Design the conductor that joins the first turn of a transformer's 460 V winding to a flexible copper braid above the coil, carrying 45.7 A, or 51 A on the lowest tapping. The first turn, of aluminium wire, lies at the top of the winding's inner face, 120 mm above the coil's middle, over an air duct 10 mm deep; the braid's palm, 22 mm wide, is held by an M8 bolt straight above the weld, 167 mm above the coil's middle. Seen from the front, spacer sticks limit the room in the duct to 15 mm on one side of the bolt's line and 12 mm on the other, four more layers are wound over the joint, and the braid is slack, so it doesn't pull; 1,200 a year.

Weld and bolt lie in one upright line, so the lead can be a straight flat bar, and later layers can be wound past it. It is sawn from 22 x 2 aluminium flat and drilled once, with nothing to bend or profile. Aluminium welds to the aluminium wire.

The width of 22 matches the braid's palm and leaves 4 and 1 to the sticks on either side. A thickness of 2 keeps 8 of the 10 duct open. The full section carries 51 / 44 = 1.2 A/mm². Beside the 9 hole, (22 - 9) x 2 = 26 mm² is left, which carries 2.0 A/mm² over a very short length.

The bar is 90 long. Its lower 30 lies along the winding's inner face, where the top turn is welded to it, and it ends 13 above the bolt. The upper end is tinned, because bare aluminium against copper would form a poor joint in time.

CAD program (FreeCAD, mm):

```python
"""Primary lead. Straight flat bar, welded to the primary's first turn in line with the braid's bolt.
Origin: the coil's middle, moved sideways to the bolt's line; the front is toward -y."""

import FreeCAD as App
import Part
from FreeCAD import Vector

CLEAR_M8 = 9
BUILD = 35
STRIP_W = 150
WINDING_H = 240
LEG_PLAY, MANDREL_R = 2, 3
WEDGE_T = 5
BARRIER_T, WRAP_T, SHIELD_T = 1.5, 1, 0.3
SEPARATOR_T = 0.5
SHIELD_RISE = SHIELD_T + SEPARATOR_T  # the lap makes the coil this much deeper at the rear
SECONDARY_BUILD, PRIMARY_R = 18, 11
DUCT = 10


def grown(outline, by):
    """An outline (half width, half depth, corner radius) with a layer wound on it."""
    return tuple(round(size + by, 2) for size in outline)


BARRIER_IN = (BUILD + LEG_PLAY, STRIP_W / 2 + WEDGE_T, MANDREL_R)
BARRIER_OUT = grown(BARRIER_IN, BARRIER_T)
SECONDARY_IN = (BARRIER_OUT[0], BARRIER_OUT[1] + DUCT, BARRIER_OUT[2])
SECONDARY_OUT = grown(SECONDARY_IN, SECONDARY_BUILD)
WRAP_IN = grown(SECONDARY_OUT, DUCT)
SHIELD_IN = grown(WRAP_IN, WRAP_T)
SHIELD_OUT = grown(SHIELD_IN, SHIELD_T)
OVER_SHIELD = (SHIELD_OUT[0], SHIELD_OUT[1] + SHIELD_RISE / 2, SHIELD_OUT[2])
OUTER = Vector(0, SHIELD_RISE / 2, 0)  # the middle of the layers over the shield
WRAP_OUT = grown(OVER_SHIELD, WRAP_T)
PRIMARY_IN = (WRAP_OUT[0], WRAP_OUT[1] + DUCT, PRIMARY_R)
PRIMARY_LEAD_W, PRIMARY_LEAD_T, PRIMARY_LEAD_LAP = 22, 2, 30
LEAD_H = 167
LAP_END = 13
PRIMARY_LEAD_Y = OUTER.y - PRIMARY_IN[1] + PRIMARY_LEAD_T / 2
PRIMARY_LEAD_ENDS = (WINDING_H / 2 - PRIMARY_LEAD_LAP, LEAD_H + LAP_END)

low, high = PRIMARY_LEAD_ENDS
lead = Part.makeBox(
    PRIMARY_LEAD_W, PRIMARY_LEAD_T, high - low,
    Vector(-PRIMARY_LEAD_W / 2, PRIMARY_LEAD_Y - PRIMARY_LEAD_T / 2, low),
)
hole = Part.makeCylinder(
    CLEAR_M8 / 2, 2 * PRIMARY_LEAD_T,
    Vector(0, PRIMARY_LEAD_Y - PRIMARY_LEAD_T, LEAD_H), Vector(0, 1, 0),
)

result = lead.cut(hole)
Part.show(result)
```
